- Job: turns a hand's squeeze into a rearward push on two drive links in a hand-held gripper. 50 a year.
- Datum: the links' common axis at rest; height 0 is the deck's top face. Sizes in mm.
- Links: 8 bores, eyes 17 across and 3.9 high, stacked between heights 16.7 and 24.7. Shut, each pushes back with up to 234 N, 25° off the cross direction.
- Deck: 8 thick, slot 13 wide; guide walls 20 apart; cover at 25.
- Front stop: 25.6 ahead.
- Handle groove: 13.6 wide, floor at −106.4.
- Return spring: 9 across, 64 long at rest, axis at height 8. Its fixed cup, 12.4 across, starts 44.7 behind.
- Two PTFE discs, 8 x 4, take the tipping load on groove floor and cover.
- Travel 19, with 6 more free.
- Hand: 60 N working, 200 N at most, 80 below the links. Indoors, dry.

The hand pulls far below the links, so tipping governs the shape. I set the PTFE discs 59.5 mm apart lengthwise, one in the blade's end and one in the tail. At 200 N each carries 200 × 80 / 59.5 = 269 N.

The part is PLA, printed on its side, so the layers run along both blade and peg. The peg is then milled to 7.95 mm for the 8 mm eyes. The push and the links' opposed side loads bend it with about 1,200 N mm, or 1,200 / 49 = 24 MPa along the layers.

The head is 19.7 mm wide between the 20 mm walls and does the guiding. The blade, with one face printed on supports, is only 12.4 mm thick and runs free in its slot. The rounded nose meets the front stop. A 9.6 mm bore guides the spring, and the tail is forked to pass the cup. A 2.5 mm cross hole takes a key that holds the spring back during assembly.

CAD program (CadQuery, mm):

```python
"""Trigger."""

from math import acos, asin, cos, degrees, radians, sin
import cadquery as cq

PLAY = 0.3  # between printed faces that pass each other
SLIDE = 0.1  # on the trigger's glide pads
HEAD_PLAY = 0.15  # on each side of the trigger's head, which guides it; the blade, printed on supports, runs free in its slot
RUN = 0.05  # across a reamed bore and its pin: the linkage shows such play 4.6 times over at the finger
PRESS = 0.08  # by which a nut or glide pad is wider than its pocket
LEAD_IN, ROOT_R, EDGE = 0.4, 0.5, 0.6
INNER = (16.5, 0)
OUTER = (32.5, 17.5)
LINK = 59
LINK_H = 24.4
CRANK_BACK = 12.5
CRANK_SIDE = 4.2
DRIVE = 33.5
EYE_D = 17
EYE_BORE = 8
PLATE_T = 8
ROOM = LINK_H + 2 * PLAY  # between plate and cover
SLOT_W = 13
POST_FACE = -28.3
GUIDE_IN = 10
CUP_D = 12.4
CUP_BORE = 9.6
CUP_FROM = 42
SPRING_Z = 8
HANDLE_H = 101
GROOVE_FLOOR = 2.6
DECK = HANDLE_H + PLATE_T  # from the handle's underside up to the deck's top face, which is height 0 here
NOSE, TAIL, HEAD_W, HEAD_LOW, BLADE_T = 25.6, 41, 2 * (GUIDE_IN - HEAD_PLAY), PLAY, SLOT_W - 2 * PLAY
HEAD_TOP, NOTCH, NOTCH_Z, PEG_D = ROOM - PLAY, (-6.3, 25.5), 16.5, EYE_BORE - RUN
PROW = (15.5, 4)  # y and radius of the point in which the tail meets the notch
BLADE_END = GROOVE_FLOOR + PLAY - DECK
BLADE = ((-24, 2), (-24.5, -7.5), (-39.5, -21), (-32.5, BLADE_END), (-1.5, BLADE_END), (-8.5, -18.5), (-2, 2))
TAIL_RISE, TOE = (18, 7.2), 3  # where the head's underside starts to rise, and how far; the level end
BLADE_HOLLOW = (8.4, 0.8)  # in the blade's end: wide, deep
GLIDE_D, GLIDE_T, BLADE_GLIDE_Y, TAIL_GLIDE_Y = 8, 4, -26.5, 33
GLIDE_SINK = GLIDE_T + SLIDE - PLAY
OVERTRAVEL = 6  # left before the trigger meets the spring cup, so that the fingertips always stop it
SPRING_SEAT = -12
KEEPER_D, KEEPER_Y = 2.5, 13  # a 2 mm key in this hole holds the spring in its bore while the trigger is put in
CRADLE_FACE = 17.5
WINDOW = (28, 19, 2)
WINDOW_Z = 16
GEL_T = 3
TRANSLUCENT_T = 3
SKIN_T = 0.8
GEL_Z = WINDOW_Z + WINDOW[2]
SHELL_H = GEL_Z + GEL_T
TIP_H = SHELL_H + TRANSLUCENT_T + SKIN_T
PAD = TIP_H - CRADLE_FACE  # how far each of the gripper's fingertips reaches inward past the end of its inner link; this sets the travel


def crank_pin(swing):
    a = radians(swing)
    return OUTER[0] - CRANK_BACK * sin(a) - CRANK_SIDE * cos(a), OUTER[1] + CRANK_BACK * cos(a) - CRANK_SIDE * sin(a)


def drive_angle(swing):
    """Between the right drive link and +x."""
    return degrees(acos(crank_pin(swing)[0] / DRIVE))


PEG_OPEN = POST_FACE + NOSE
SHUT = degrees(asin((PAD - INNER[0]) / LINK))
TRAVEL = crank_pin(SHUT)[1] - DRIVE * sin(radians(drive_angle(SHUT))) - PEG_OPEN
FORK = CUP_FROM - PEG_OPEN - TRAVEL - OVERTRAVEL  # from here on the trigger's head straddles the cup


def block(x, y, z):
    """A box between two values on each axis."""
    return cq.Workplane("XY", origin=(x[0], y[0], z[0])).box(x[1] - x[0], y[1] - y[0], z[1] - z[0], centered=False)


def about(middle, size):
    return middle - size / 2, middle + size / 2


def rod(y, d, z):
    """An upright cylinder between two heights."""
    return cq.Workplane("XY", origin=(0, y, z[0])).circle(d / 2).extrude(z[1] - z[0])


def rim(y, z):
    """Selects the circle with this centre."""
    return cq.selectors.NearestToPointSelector((0, y, z))


half, peg_top, (start, rise) = HEAD_W / 2, HEAD_TOP - SLIDE, TAIL_RISE
hollow = (BLADE_END, BLADE_END + BLADE_HOLLOW[1])
glide_r = (GLIDE_D - PRESS) / 2

blade_pocket = (
    cq.Workplane("XZ", origin=(0, BLADE_GLIDE_Y, 0))
    .polyline([
        (0, BLADE_END),
        (BLADE_HOLLOW[0] / 2, BLADE_END),
        (BLADE_HOLLOW[0] / 2, hollow[1]),
        (glide_r, hollow[1] + LEAD_IN),
        (glide_r, BLADE_END + GLIDE_SINK),
        (0, BLADE_END + GLIDE_SINK),
    ])
    .close()
    .revolve(360, (0, 0, 0), (0, 1, 0))
)
blade = (
    cq.Workplane("YZ")
    .polyline(BLADE)
    .close()
    .extrude(BLADE_T / 2, both=True)
    .edges()
    .filter(lambda e: e.Length() > 60 and e.Center().y < -30)
    .fillet(5)
    .cut(block(about(0, BLADE_HOLLOW[0]), (BLADE_GLIDE_Y, 0), hollow))
    .cut(blade_pocket)
)

head = (
    block((-half, half), (-NOSE, TAIL), (HEAD_LOW, HEAD_TOP))
    .edges("|Z and <Y")
    .fillet(8)
    .edges("|Z and >Y")
    .fillet(1)
    .faces("<Z")
    .edges()
    .chamfer(0.8)
)
under_tail = (
    cq.Workplane("YZ")
    .polyline([(start, HEAD_LOW), (TAIL, HEAD_LOW), (TAIL, rise), (TAIL - TOE, rise)])
    .close()
    .extrude(half, both=True)
)
notch = (
    cq.Workplane("XY", origin=(0, 0, NOTCH_Z))
    .polyline([(-half, NOTCH[0]), (half, NOTCH[0]), (half, NOTCH[1]), (0, PROW[0]), (-half, NOTCH[1])])
    .close()
    .extrude(HEAD_TOP - NOTCH_Z)
    .edges("|Z")
    .edges(">>X[1]")
    .fillet(PROW[1])
)
part = (
    head.cut(under_tail)
    .cut(notch)
    .cut(rod(0, EYE_D + 1, (NOTCH_Z, HEAD_TOP)))
    .union(rod(0, PEG_D, (NOTCH_Z, peg_top)))
    .edges(rim(0, NOTCH_Z))
    .fillet(ROOT_R)
    .edges(rim(0, peg_top))
    .fillet(1)
    .cut(rod(TAIL_GLIDE_Y, 2 * glide_r, (HEAD_TOP - GLIDE_SINK, HEAD_TOP)))
    .edges(rim(TAIL_GLIDE_Y, HEAD_TOP))
    .chamfer(LEAD_IN)
)

# guides the spring
spring_bore = cq.Workplane("XZ", origin=(0, TAIL, SPRING_Z)).circle(CUP_BORE / 2).extrude(TAIL - SPRING_SEAT)
cup_r = CUP_D / 2 + 2 * PLAY
cup_slot = (
    cq.Workplane("XZ", origin=(0, TAIL, 0))
    .moveTo(-cup_r, 0)
    .lineTo(-cup_r, SPRING_Z)
    .threePointArc((0, SPRING_Z + cup_r), (cup_r, SPRING_Z))
    .lineTo(cup_r, 0)
    .close()
    .extrude(TAIL - FORK)
)
part = (
    part.cut(spring_bore)
    .cut(rod(KEEPER_Y, KEEPER_D, (SPRING_Z - CUP_BORE / 2 - EDGE, NOTCH_Z)))
    .cut(block(about(0, 11), (0, TAIL), (0, 1.6)))
    .cut(cup_slot)
    .edges(rim(FORK, SPRING_Z))
    .chamfer(LEAD_IN)
    .union(blade)
)

result = part
```
